A radio module has to sit outside the plastic box of a field robot, where its antenna is free, and a video module of the same size sits on the other side. One shelf design should do for both: 60 a year.

Zero is the box's outer wall, midway along the shelf, at the shelf's underside. The wall is 2.4 mm thick, and 2.9 × 9.5 mm tapping screws come through it from inside, 72 mm either way from the middle at a height of 5.5 mm.

The module's board is 16 × 100 mm with holes for 2.2 mm tapping screws, 18 mm out from the wall and 46 mm either way. It weighs 18 g, and its lead leaves upward. Nothing may stand more than 45 mm out from the wall. Spray and rain fall straight on it, and water must not stand round the board.

I make the shelf a shallow open tray, 170 × 30 × 10 mm, with 2.4 mm walls. The 18 g of a module is no load to speak of, so stiffness against knocks sets the walls. It is printed in PETG on its floor. All walls and posts rise straight up, so it needs no support, and for 60 a year there is no tool to pay for.

Two posts, 6 mm across, hold the board 8 mm above the underside, clear of the floor, and take its small screws. A 4 mm drain in each outer corner lets the rain out.

At the wall, two blocks 9 mm wide and 10 mm deep take the fixing screws in blind holes 8.5 mm deep, so no screw tip comes through. The screws come from inside the box and leave no heads outside.

The outer corners are rounded to 3 mm. The shape is the same from end to end, so turned round it fits the other side of the box.

CAD program (build123d, mm):

```python
"""Shelf."""

from build123d import *

SIDES = (-1, 1)
CUT = Mode.SUBTRACT
pilot = {2.2: 1.8, 2.9: 2.4}  # for thread-forming screws
shelf_w = 30
shelf_l = 170
shelf_z = 208
shelf_h = 10
shelf_t = 2.4
shelf_screw_y = 72
shelf_screw_z = shelf_z + 5.5
module_x = 18
module_hole_y = 46
module_z = shelf_z + 8


def cyl(d, z0, z1, mode=Mode.ADD):
    with Locations((0, 0, (z0 + z1) / 2)):
        Cylinder(d / 2, abs(z1 - z0), mode=mode)


def block(xs, ys, zs, mode=Mode.ADD):
    with Locations(tuple((a + b) / 2 for a, b in (xs, ys, zs))):
        Box(*(abs(b - a) for a, b in (xs, ys, zs)), mode=mode)


def about(size, middle=0):
    return middle - size / 2, middle + size / 2


def facing(origin, way):
    """A place whose z points along way."""
    return Location(Plane(origin, z_dir=way))


with BuildPart() as shelf:
    block((0, shelf_w), about(shelf_l), (0, shelf_h))
    fillet(shelf.edges().filter_by(Axis.Z).group_by(Axis.X)[-1], 3)
    block((shelf_t, shelf_w - shelf_t), about(shelf_l - 2 * shelf_t), (shelf_t, shelf_h), CUT)
    for way in SIDES:
        block((0, 10), about(9, way * shelf_screw_y), (0, shelf_h))
        with Locations(facing((0, way * shelf_screw_y, shelf_screw_z - shelf_z), (1, 0, 0))):
            cyl(pilot[2.9], 0, 8.5, CUT)
        with Locations((module_x, way * module_hole_y)):
            cyl(6, 0, module_z - shelf_z)
            cyl(pilot[2.2], 1.6, module_z - shelf_z, CUT)
        with Locations((shelf_w - 8, way * (shelf_l / 2 - 8))):
            cyl(4, 0, shelf_t, CUT)  # drain

result = shelf.part
```
